Hose trolleys hang from a 33.7 mm rail by a grooved roller on top, and a second roller below the rail, this part, keeps each one from jumping off. The upper groove is 6 mm deep. The roller turns on a shoulder screw 8 mm in diameter and 30 mm long, whose axis is 29.35 mm below the rail's axis. The shoulder runs from the trolley's plate, 20 mm to one side of the rail's middle, to 10 mm beyond it. At rest the roller should hang clear; when the trolley is towed it leans until the roller touches, with up to 100 N. No grease, wet air with fertiliser, slow running. 3,600 a year.

The roller's diameter decides how far the trolley can lift and lean. At 20 mm it hangs 29.35 − 10 − 16.85 = 2.5 mm under the rail. That is less than the 6 mm groove above, so the trolley is captive, yet it can lean a little before the roller touches.

It is plain acetal, which runs dry on a steel screw and does not corrode. Under 100 N the bore sees 100 / (8 × 29.5) = 0.4 MPa, so a ball bearing would be wasted here. The 8.2 mm bore gives 0.2 mm of play on the shoulder.

At 29.5 mm long it fills the 30 mm shoulder with 0.5 mm of end play and reaches past the rail's middle, so the rail always meets it. A straight cylinder does not mind where along its length that is.

The part is drilled and parted off 20 mm rod, whose surface stays as the running face. One end has a 0.5 mm chamfer.

CAD program (CadQuery, mm):

```python
"""Under roller."""

import cadquery as cq

SHOULDER_HOLE = 8.2
LEAD_CHAMFER = 0.5
UNDER_ROLLER = (20, 29.5)

roller = (
    cq.Workplane("XY")
    .circle(UNDER_ROLLER[0] / 2)
    .extrude(UNDER_ROLLER[1])
    .faces(">Z")
    .edges()
    .chamfer(LEAD_CHAMFER)
    .faces(">Z")
    .workplane(origin=(0, 0, 0))
    .hole(SHOULDER_HOLE)
)

result = roller
```
